- Outer arm of a small robot: holds three motors, two belt drives and a vertical shaft. A cover closes it above.
- Datum: elbow axis on the underside, x toward the shaft.
- Elbow (J2) flange below: spigot 62 mm, six M4 on 76 mm, the first at 30° from x; its 4 mm dowel stands up 4 mm at (-38, 0).
- Elbow's zero: a 6 mm pin, up through the inner link and 8 mm into the arm at (-49, 0).
- Shaft at x = 175: nut body 48 mm from below, six M4 on 56 mm; upper nut's bracket 78 mm across, seated at z = 39.5, six M3 on 71 mm at ±20, ±60 and ±100° from x.
- Tool drive (J4): M4 seats at z = 29, (23.5, -38.5), (77, -49.5), (42, 2); motor at (52.5, -24), idler at (103, -17.5).
- Lift drive (J3): M4 seats at z = 41, (36, 42), (121, 19.5), (96, 47).
- Belts run between z = 8 and 39.
- Panel: M4 seats at z = 39, (-43, ±9); M5 at z = 37.5, (105, 21).
- Cover seam: z = 47, M4 at (140, ±44.5) and (-50, ±20).
- Earth screw: M4 seat at z = 29, (13, 38.5).
- Loads: 23 N m at the elbow; in an overrun, about 6.6 kN sideways on an M8 stop bolt under (52, 0).
- 400 yearly; no die-casting tool.

Everything but the elbow flange with its motor, the spline nut and the stop bolt goes in from above, so the arm is an open tub, 279 x 124 x 47 mm. A solid block of that size weighs 4.4 kg, mostly chips. Sand casting in A356 gives the walls and bosses directly.

The walls taper from about 6.2 mm at the floor to 4.2 at the rim, from the draft inside and out. The floor is 5 mm, and 8 at the elbow flange and the spline nut, where screws pull. Milling leaves less in places: 3 mm of wall round the nut bracket and about 3.4 beside the earth screw, 4.5 mm of floor under the idler, and 6.5 under the heads of the elbow flange's screws. The stop bolt has a boss 12 mm high, 1.5 diameters of thread.

The casting is brought to T6 before milling, for that bolt's blow. Seats, pads and the reliefs beside the belts are then milled, because cast faces vary too much to run a belt 2 mm away.

CAD program (FreeCAD, mm):

```python
"""Outer arm."""

import math

import FreeCAD as App
import Part
from FreeCAD import Vector


def polar(r, angle):
    return r * math.cos(math.radians(angle)), r * math.sin(math.radians(angle))


def bolt_circle(pcd, count, first=0, centre=(0, 0)):
    return [(centre[0] + x, centre[1] + y) for x, y in (polar(pcd / 2, first + 360 * k / count) for k in range(count))]


def both_sides(half):
    """A list of (x, y, ...) completed by its mirror image about the x axis."""
    return half + [(x, -y, *rest) for x, y, *rest in reversed(half) if y]


OUTER_LENGTH = 175
PITCH = {3: 0.5, 4: 0.7, 5: 0.8, 8: 1.25}
CLEAR = {3: 3.4, 4: 4.5, 5: 5.5, 8: 9}
COUNTERBORE = {3: 6, 4: 7.5, 5: 9.5}
EDGE = 0.5
DOWEL = 4
DOWEL_LENGTH = 10
DOWEL_SEAT = 6
TAP_DEPTH = {3: 7.5, 4: 10.5, 5: 10.5, 8: 20}  # blind threads, unless a wall limits them
PLATE_THICK = 4
STOCK = 2.5
DRAFT = 1.1
POCKET_DRAFT = 1.6
PIN = 6
CAST_ROUND = 2
ZERO_R, ZERO_SEAT = 49, 8  # a pin through the link into the arm's tail sets J2 to zero
ARM_ZERO = (-ZERO_R, 0)
ARM_STOP = (52, 0)  # the room for the J4 first belt cuts the skirt of its boss, but not the 13 mm top
DISC = 88
ARM_BORE = 62
DISC_SCREWS = bolt_circle(76, 6, 30)
DISC_DOWEL = (-38, 0)
NOSE = (OUTER_LENGTH, 0)
TUB = both_sides([(*NOSE, 43), (82, -48, 110), (-19, 23, 20), (-49, 18, 12)])
TUB_HIGH, TUB_WALL, TUB_FLOOR, PAD_Z, DISC_SCREW_Z = 47, 6.3, 5, 8, 6.5
STOP_PAD, STOP_BOSS, STOP_BOSS_Z = 24, 13, 12
J4_MOTOR_AT = (52.5, -24)
IDLER_AT = (103, -17.5)
MOUNT_Z, DECK_Z, LEDGE_Z, LEDGE_FROM, LEDGE_GAP = 29, 41, 39.5, 156, 31
MOUNT_SCREWS = [(23.5, -38.5), (77, -49.5), (42, 2)]
J3_PLATE_SCREWS = [(36, 42), (121, 19.5), (96, 47)]
POST_AT, POST_Z = (105, 21), 37.5
SUPPORT_SCREWS, SUPPORT_Z, ARM_EARTH = both_sides([(-43, 9)]), 39, (13, 38.5)
FRONT_COVER_SCREWS, TAIL_BLOCK, TAIL_HALF = both_sides([(140, 44.5)]), -50, 40
TAIL_SCREWS = both_sides([(TAIL_BLOCK, 20)])
COVER_SCREWS = FRONT_COVER_SCREWS + TAIL_SCREWS
BOSS_R, PAD_CUTTER, PULLEY_ROOM, RELIEF_Z = 5, 14, 32, 5.5
BELT_GAP, HEAD_ROOM_Z = 2, 4.5
LEDGE_RELIEF = {"r": 32, "z": 13, "mouth": 150, "corner": 11}
PADS = [((16, -37.2), (70, -48.3), MOUNT_Z), ((70, -48.3), (84, -48.5), MOUNT_Z), ((41, 2), (43, 2), MOUNT_Z), ((35, -7.5), (43, -10.5), MOUNT_Z - PLATE_THICK - BELT_GAP),
        ((27, 40.4), (43, 43.4), DECK_Z), (POST_AT, (122, 19.5), DECK_Z), ((89, 48), (103, 46.8), DECK_Z),
        ((104, 21), (106, 21), POST_Z), ((-42.4, -12), (-42.4, 12), SUPPORT_Z), ((12, 38.3), (14, 38.7), MOUNT_Z), ((100, IDLER_AT[1]), (106, IDLER_AT[1]), HEAD_ROOM_Z)]
NUT = {"body": 48, "flange": 64, "pcd": 56}
NUT_SCREWS = bolt_circle(NUT["pcd"], 6)
BRACKET_D = 78
BRACKET_SCREWS = both_sides([polar(35.5, angle) for angle in (20, 60, 100)])
BELT_PITCH, BELT_CORD, BELT_BACK = 3, 0.38, 1.2
J4_FIRST_TEETH = (20, 64)
ADJUST = 3


def hull(circles, grow=0, z=0):
    """The taut outline round circles that are listed counter-clockwise."""
    rounds = [(Vector(x, y, z), r + grow) for x, y, r in circles]
    pairs = list(zip(rounds, rounds[1:] + rounds[:1]))
    ways = [math.degrees(math.atan2((b - a).y, (b - a).x) - math.acos((p - q) / (b - a).Length)) for (a, p), (b, q) in pairs]
    outline = []
    for k, ((a, p), (b, q)) in enumerate(pairs):
        first = ways[k - 1] % 360
        outline.append(Part.makeCircle(p, a, Vector(0, 0, 1), first, first + (ways[k] - ways[k - 1]) % 360))
        outline.append(Part.makeLine(a + Vector(*polar(p, ways[k]), 0), b + Vector(*polar(q, ways[k]), 0)))
    return Part.Wire(outline)


def drafted(circles, z0, z1, draft, grow=0):
    """A solid on the outline round circles, from z0 up to z1, narrower toward the top if draft is positive."""
    less = (z1 - z0) * math.tan(math.radians(draft))
    if len(circles) == 1:
        x, y, r = circles[0]
        return Part.makeCone(r + grow, r + grow - less, z1 - z0, Vector(x, y, z0))
    return Part.makeLoft([hull(circles, grow, z0), hull(circles, grow - less, z1)], True, True)


def milled(circles, z):
    """The room inside the outline round circles, from z to the top of the tub."""
    return Part.Face(hull(circles, z=z)).extrude(Vector(0, 0, TUB_HIGH - z))


def obround(start, end, wide):
    return [(*start, wide / 2), (*end, wide / 2)]


def holes(points, d, z0, z1):
    return [Part.makeCylinder(d / 2, abs(z1 - z0), Vector(x, y, min(z0, z1))) for x, y in points]


def tapped(points, m, face, depth):
    """Blind threads from a face, upward if depth is positive; the core hole goes two pitches further."""
    return (holes(points, m, face, face + depth)
            + holes(points, m - PITCH[m], face, face + depth + math.copysign(2 * PITCH[m], depth)))


def counterbored(points, m, mouth, seat, end):
    return holes(points, COUNTERBORE[m], mouth, seat) + holes(points, CLEAR[m], seat, end)


def lead_in(at, d, face, way, size=EDGE):
    """A chamfer at the mouth of a bore that runs from face along way (1 is up)."""
    return [Part.makeCone(d / 2 + size, d / 2 - size, 2 * size, Vector(*at, face), Vector(0, 0, way))]


def pulley_d(teeth):
    return teeth * BELT_PITCH / math.pi - 2 * BELT_CORD


def boss(spots, top):
    """A cast boss on the tub's floor, round one or more spots."""
    r = BOSS_R + (top - TUB_FLOOR) * math.tan(math.radians(DRAFT))
    return drafted([(*spot, r) for spot in spots], TUB_FLOOR - 1, top, DRAFT)


def ledge_outline(shrink, z):
    """The ledge round the nose, with rounded corners at the mouth of its gap."""
    corner = 4
    x, gap, r = LEDGE_FROM + shrink, LEDGE_GAP + shrink, corner - shrink
    cx, cy = LEDGE_FROM + corner, LEDGE_GAP + corner
    far, side = LEDGE_FROM + 120, 60
    slant = r * math.sqrt(0.5)
    a, b, c, d, e, f, g, h, i, j = [Vector(px, py, z) for px, py in (
        (x, side), (x, cy), (cx, gap), (NOSE[0], gap), (NOSE[0], -gap),
        (cx, -gap), (x, -cy), (x, -side), (far, -side), (far, side))]
    return Part.Wire([
        Part.makeLine(a, b),
        Part.Arc(b, Vector(cx - slant, cy - slant, z), c).toShape(),
        Part.makeLine(c, d),
        Part.Arc(d, Vector(NOSE[0] + gap, 0, z), e).toShape(),
        Part.makeLine(e, f),
        Part.Arc(f, Vector(cx - slant, -cy + slant, z), g).toShape(),
        Part.makeLine(g, h),
        Part.makeLine(h, i),
        Part.makeLine(i, j),
        Part.makeLine(j, a),
    ])


def blend_into_wall(room, block):
    """Cut block from room and round the upright edges where it meets the wall."""
    known = Part.makeCompound(room.Edges + block.Edges)
    room = room.cut(block)
    seams = []
    for e in room.Edges:
        if e.BoundBox.ZLength > 10:
            middle = e.valueAt((e.FirstParameter + e.LastParameter) / 2)
            if Part.Vertex(middle).distToShape(known)[0] > 0.01:
                seams.append(e)
    return room.makeFillet(2.5, seams)


def arm_casting():
    """The casting, with its bottom and top already faced."""
    casting = drafted(TUB, 0, TUB_HIGH, DRAFT, -STOCK * math.tan(math.radians(DRAFT)))
    casting = casting.makeFillet(CAST_ROUND, [e for e in casting.Edges if abs(e.CenterOfMass.z) < 0.01])

    top = TUB_HIGH + STOCK
    room = drafted(TUB, TUB_FLOOR, top, -POCKET_DRAFT, -TUB_WALL)
    # Ledge for the nut bracket, open toward the belts
    high = LEDGE_Z + STOCK
    ledge = Part.makeLoft([ledge_outline(0, 0), ledge_outline(high * math.tan(math.radians(DRAFT)), high)], True, True)
    room = blend_into_wall(room, ledge)
    # Screw bosses; those near a wall run into it
    for points, z in ((MOUNT_SCREWS + [ARM_EARTH], MOUNT_Z), (J3_PLATE_SCREWS, DECK_Z), (FRONT_COVER_SCREWS, TUB_HIGH + 1)):
        for x, y in points:
            if abs(y) > LEDGE_GAP:
                room = blend_into_wall(room, boss([(x, y), (x, 1.5 * y)], z + STOCK))
            else:
                room = room.cut(boss([(x, y), POST_AT] if z == DECK_Z else [(x, y)], z + STOCK))
    room = blend_into_wall(room, boss(both_sides([(TAIL_BLOCK, TAIL_HALF), (TAIL_BLOCK - 20, TAIL_HALF)]), top + 1))
    room = room.makeFillet(CAST_ROUND, [e for e in room.Edges if abs(e.CenterOfMass.z - TUB_FLOOR) < 0.001])
    room = room.cut(boss(both_sides([SUPPORT_SCREWS[0], (TAIL_BLOCK, SUPPORT_SCREWS[0][1])]), SUPPORT_Z + STOCK))
    # Thicker floor under the elbow, its stop and the spline nut
    skirt = PAD_Z - TUB_FLOOR + 1
    elbow, stop, nut = [drafted(circles, TUB_FLOOR - 1, PAD_Z, 45, skirt) for circles in (
        [(0, 0, DISC / 2)], obround((0, 0), ARM_STOP, STOP_PAD), [(*NOSE, NUT["flange"] / 2 + 4)])]
    stop_boss = drafted([(*ARM_STOP, STOP_BOSS / 2)], PAD_Z - 1, STOP_BOSS_Z, 45, STOP_BOSS_Z - PAD_Z + 1)
    room = room.cut(elbow.multiFuse([stop, stop_boss]).removeSplitter())
    room = room.cut(nut)
    return casting.cut(room)


BOSS_TAPS = {"mount and earth": (MOUNT_SCREWS + [ARM_EARTH], MOUNT_Z), "plate": (J3_PLATE_SCREWS, DECK_Z),
             "support": (SUPPORT_SCREWS, SUPPORT_Z), "cover": (COVER_SCREWS, TUB_HIGH)}


def belt_room():
    """Round the J4 first belt, wherever its slots may put it."""
    small, large = (pulley_d(teeth) / 2 + BELT_BACK + BELT_GAP for teeth in J4_FIRST_TEETH)
    near, far = ((IDLER_AT[0] + way * ADJUST / 2, IDLER_AT[1], large) for way in (-1, 1))
    return milled([(J4_MOTOR_AT[0] - ADJUST / 2, J4_MOTOR_AT[1], small), near, far, near], RELIEF_Z)


def ledge_relief():
    """Round the J4 second belt, where it wraps the nut's pulley."""
    size = LEDGE_RELIEF
    return milled(both_sides([(*NOSE, size["r"]), (size["mouth"], size["r"] - size["corner"], size["corner"])]), size["z"])


cuts = []
# Seats of the J2 flange, the spline nut (48 H7) and the nut bracket
for at, d in (((0, 0), ARM_BORE), (NOSE, NUT["body"])):
    cuts += holes([at], d, 0, PAD_Z + 1)
    cuts += lead_in(at, d, 0, 1)
cuts += holes([NOSE], BRACKET_D, LEDGE_Z, TUB_HIGH)
cuts += lead_in(NOSE, BRACKET_D, TUB_HIGH, -1)
cuts += counterbored(DISC_SCREWS, 4, TUB_HIGH, DISC_SCREW_Z, 0)
cuts += holes([DISC_DOWEL], DOWEL + 0.1, 0, DOWEL_LENGTH - DOWEL_SEAT + EDGE)
cuts += holes([(OUTER_LENGTH + x, y) for x, y in NUT_SCREWS], 4, 0, PAD_Z)
cuts += tapped([(OUTER_LENGTH + x, y) for x, y in BRACKET_SCREWS], 3, LEDGE_Z, -TAP_DEPTH[3])
cuts += holes([ARM_STOP], 8, 0, STOP_BOSS_Z)
cuts += holes([ARM_ZERO], PIN, 0, ZERO_SEAT)
# Room for the J4 pulley and both of its belts
cuts += holes([J4_MOTOR_AT], PULLEY_ROOM, RELIEF_Z, STOP_BOSS_Z)
cuts += [belt_room(), ledge_relief()]
# Pads for the motor plates, the panel's support and post and the earth lug, and room for the J4 nut plate and the idler shaft's head
for start, end, z in PADS:
    cuts.append(milled(obround(start, end, PAD_CUTTER), z))
for points, z in BOSS_TAPS.values():
    cuts += tapped(points, 4, z, -TAP_DEPTH[4])
cuts += tapped([POST_AT], 5, POST_Z, -TAP_DEPTH[5])

arm = arm_casting()
for tool in cuts:
    arm = arm.cut(tool)

result = arm.removeSplitter()
Part.show(result)
```
